Design the outer border of a parts tray on a worktop. It closes the tray on the left and at the rear, and leads toward a rotating dial; an operator sweeps small caps and sleeves along it by hand.

Coordinates are from the middle of the table's front edge, x right, y rearward. The tray's front border ends at y 24 and spans x −287 to −160. Its inner border runs from (−136, 4) to (−55, 192), 23 mm wide, with its far outer corner at (−77, 200). The dial's opening is a circle of 143 mm radius about (0, 340); stay outside it. M4 threads, 6.35 mm deep, wait in the worktop at (−276.5, 44), (−237, 146), (−121, 175) and (−109, 197). The only load is a leaning hand. Two a year, for a dry room.

Parts slide along this border and hands lean on it, so it is white acetal. With an irregular outline and two a year, it is milled from plate in one set-up.

From y 25 a 21 mm wide arm runs back along the left side. At y 120 the inner face turns toward the dial, passes (−128, 154) and ends at (−90, 202), about 13 mm from the inner border's corner. The tray therefore narrows toward the dial. The nearest corner stays more than 20 mm outside the dial's opening. Behind the bend the piece widens, which gives the screw at (−237, 146) solid material.

It is 15 mm high, and steps down to 9 mm right of x −128. Upright corners have a 4 mm radius; the high part's upper outline has a 2 mm bevel, except along the step. The step's upper edge and the low part's upper outline have a 0.5 mm bevel, because hands pass over them too and would otherwise meet sharp edges. The step's two upright ends, and the last few millimetres of the low bevel beside them, where the cutter can't reach, are broken by hand. All four screws keep 4.6 mm of acetal under their heads, so the counterbores are 10.4 mm deep in the high part and 4.4 mm in the low one. Every head lies below the surface.

The model, in FreeCAD:

```python
"""Left outer rail."""

import FreeCAD as App
import Part
from FreeCAD import Vector

CLEARANCE = 4.5  # ISO 273, M4
COUNTERBORE = 8  # DIN 974, M4
DEPTH = 650
TRAY_H, NOSE_H, TRAY_EDGE, TRAY_R, TRAY_GRIP = 15, 9, 2, 4, 4.6
NOSE_EDGE = 0.5  # bevel of the step's upper edge and of the nose; the step's upright ends are broken by hand
OUTLINE = [(-287, 25), (-266, 25), (-266, 120), (-128, 154), (-90, 202), (-108, 214), (-176, 202), (-252, 156), (-287, 146)]
NOSE = -128  # where the lower end begins
SCREWS = [(-276.5, 44), (-237, 146)]
NOSE_SCREWS = [(-109, 197), (-121, 175)]


def prism(points, way):
    return Part.Face(Part.makePolygon(points + points[:1])).extrude(way)


def bevelled(outline, high, edge):
    """A bar with rounded corners and a bevelled upper edge."""
    bar = prism([Vector(x, y, 0) for x, y in outline], Vector(0, 0, high))
    upright = [e for e in bar.Edges if abs(e.CenterOfMass.z - high / 2) < 1e-4]
    bar = bar.makeFillet(TRAY_R, upright)
    upper = [e for e in bar.Edges if abs(e.CenterOfMass.z - high) < 1e-4]
    return bar.makeChamfer(edge, upper)


def clear(part, points, t):
    """The holes that the screws pass, in a wall t thick."""
    for x, y in points:
        part = part.cut(Part.makeCylinder(CLEARANCE / 2, t, Vector(x, y, 0)))
        part = part.cut(Part.makeCylinder(COUNTERBORE / 2, t - TRAY_GRIP, Vector(x, y, TRAY_GRIP)))
    return part


def make_left_outer_rail():
    """A white rail with bevelled edges. Toward the dial it steps down to a nose."""
    nose = bevelled(OUTLINE, NOSE_H, NOSE_EDGE)
    bar = bevelled(OUTLINE, TRAY_H, TRAY_EDGE)
    # the high part ends at the step, with its upper edge bevelled, and the bevelled nose goes on from there
    beyond = [(NOSE, 0), (0, 0), (0, TRAY_H), (NOSE - NOSE_EDGE, TRAY_H), (NOSE, TRAY_H - NOSE_EDGE)]
    bar = bar.cut(prism([Vector(x, 0, z) for x, z in beyond], Vector(0, DEPTH, 0)))
    bar = bar.fuse(nose).removeSplitter()
    bar = clear(bar, SCREWS, TRAY_H)
    return clear(bar, NOSE_SCREWS, NOSE_H)


result = make_left_outer_rail()
Part.show(result)
```
